A drone's battery lid is held shut at its front by a sprung slide in the body; this piece is the lid's half of that catch. Take the slide's underside as height 0 and its catching edge as depth 0, positive towards the outside. The slide is 4 mm thick, with a window 15.2 mm wide that reaches from depth 0 to 8 at rest. It is pushed 4 mm inward to release, and must also give way by itself when the lid is pressed down. Below it there is room to 4.1 mm down, 16 mm wide, from depth -2.8 to 4.2. The lid's inner face is a 45° cone of about 170 mm radius, 11.9 mm above the slide's underside at depth 0 and falling outward. The body's opening for the hook ends at depth -2.8. Behind it lies a ledge at height 7.5, from which the seal's rim rises, sloping from depth -4.3 at the ledge to -9.3 at height 17.5. The lid's seal pulls up with about 13 N here. Thirty a year, outdoors.

It is a small hook under a sloping lid, so I print it in ASA and bond it on. It lies on its side in the printer, so the layers run along the hook and the pull doesn't part them.

The shank is 3.4 mm thick and 14 mm wide, standing 0.3 mm clear of the catching edge. Its nose reaches 2.2 mm inward, so 1.9 mm lies under the slide; the 4 mm release stroke frees it with 2.1 mm to spare. The nose's underside slopes at 45° and pushes the slide back as the lid shuts.

With 13 N acting about 3 mm off the shank's middle, bending is 38 N·mm / 27 mm³ = 1.4 MPa, which is little for ASA.

The head is cut to the lid's cone, less 0.15 mm for glue. That gives a bonded face about 12 × 14 mm.

CAD program (CadQuery, mm):

```python
"""Keeper. The lid's hook, outside the gasket; its 45 degree nose pushes the slider back as the lid shuts.
Drawn where it sits in the drone: the slide's underside is at z = 419.5, its catching edge at y = -166.3, and the outside is towards -y."""

import math
import cadquery as cq

BOND = 0.15  # glue line on formed and printed faces
SKIN = 1.3
CONE = 599.5  # radius plus height on the 45 degree shoulder that hull and lid share
LID_SHOULDER_Z = 441.3
SLIDER_Z = (419.5, 423.5)
KEEPER_W, KEEPER_Y, KEEPER_NOSE, KEEPER_Z, KEEPER_HEAD = 14, (-170, -166.6), 2.2, (416.4, 436), [(-163.4, 428), (-160.3, 434.8), (-160.3, 436)]


def canopy(foot, inset=0.0):
    """The lid's coned skirt as a solid, less a wall of that thickness, from the foot up to the shoulder."""
    shoulder, cone = LID_SHOULDER_Z - inset, CONE - inset * math.sqrt(2)
    return cq.Workplane(obj=cq.Solid.makeCone(cone - foot, cone - shoulder, shoulder - foot, pnt=cq.Vector(0, 0, foot)))


(front, back), (low, high), catch = KEEPER_Y, KEEPER_Z, SLIDER_Z[0] - 0.1
side = [(front, low), (back, low), (back + KEEPER_NOSE, low + KEEPER_NOSE), (back + KEEPER_NOSE, catch), (back, catch), (back, SLIDER_Z[1] + 1), *KEEPER_HEAD, (front, high)]
room = canopy(low - 1, SKIN + BOND)
keeper = cq.Workplane("YZ").polyline(side).close().extrude(KEEPER_W / 2, both=True).intersect(room)

result = keeper
```
